This is the front axle of a 1.3 kg classroom robot. Its wheels run free on it and turn opposite ways when the robot swings round. Distances count from the middle of the axle, alike on both sides.

- Two plain bearings with 3.2 mm bores, each 8 mm wide, centred at 21 mm.
- Two wheels with 3.3 mm bores, centred at 72.6 mm. The tyre's outer face is at 89.6 mm, and nothing may stand out past it.
- A thrust washer lies on each hub, with its outer face at 86.6 mm. A spring pushes it outward with 3 N. It must be held there and come off for service.
- Load: 9.6 N on each wheel when the robot is set down hard.
- Dry rooms and moist hands; one a year.

Bending settles the diameter. At a hard set-down each wheel puts 9.6 N x 51.6 mm = 495 N mm into the rod between the bearings. A 2 mm rod would see 630 MPa and stay bent. At 3 mm it is 187 MPa, and 256 MPa in the shallow 2.7 mm ring that is turned 7 mm from the middle. Drawn C45 takes that.

Bright bar already runs well in plain bearings, so only the ends and grooves are turned. A 2.3 mm clip to DIN 6799 holds each thrust washer. It is 0.6 mm thick and sits in a groove 0.65 mm wide whose outer edge is at 87.2 mm. The wheel is pushed in against its spring to fit it.

The rod is 177 mm long. It ends 1.3 mm beyond each groove and still 1.1 mm inside the tyre's face. Its ends are chamfered 0.4 mm for threading, and nickel plating keeps rust away.

CAD program (CadQuery, mm):

```python
"""Rod."""

import cadquery as cq

LEFT, RIGHT = 1, -1
SIDES = (LEFT, RIGHT)
FRONT_W = 34
FRONT_Y = 72.6
ROD_D, ROD_CHAMFER = 3, 0.4
RING_Y, RING_D = 7, 2.7  # a shallow ring between the bearings, on one side only
ROD_L = 177
CLIP_BORE = 2.3
CLIP_T = 0.6
GROOVE_W = 0.65
THRUST_T = 0.5
RECESS_DEPTH = 3.5
THRUST_Y = FRONT_Y + FRONT_W / 2 - RECESS_DEPTH
GROOVE_Y = THRUST_Y + THRUST_T + CLIP_T

rod = (
    cq.Workplane("XY")
    .circle(ROD_D / 2)
    .extrude(ROD_L / 2, both=True)
    .faces("<Z or >Z")
    .edges()
    .chamfer(ROD_CHAMFER)
)
for side in SIDES:
    rod = rod.cut(
        cq.Workplane("XY")
        .workplane(offset=side * (GROOVE_Y - GROOVE_W / 2))
        .circle(ROD_D)
        .circle(CLIP_BORE / 2)
        .extrude(GROOVE_W / 2, both=True)
    )
rod = rod.cut(
    cq.Workplane("XY")
    .workplane(offset=RING_Y)
    .circle(ROD_D)
    .circle(RING_D / 2)
    .extrude(GROOVE_W)
)

result = rod
```
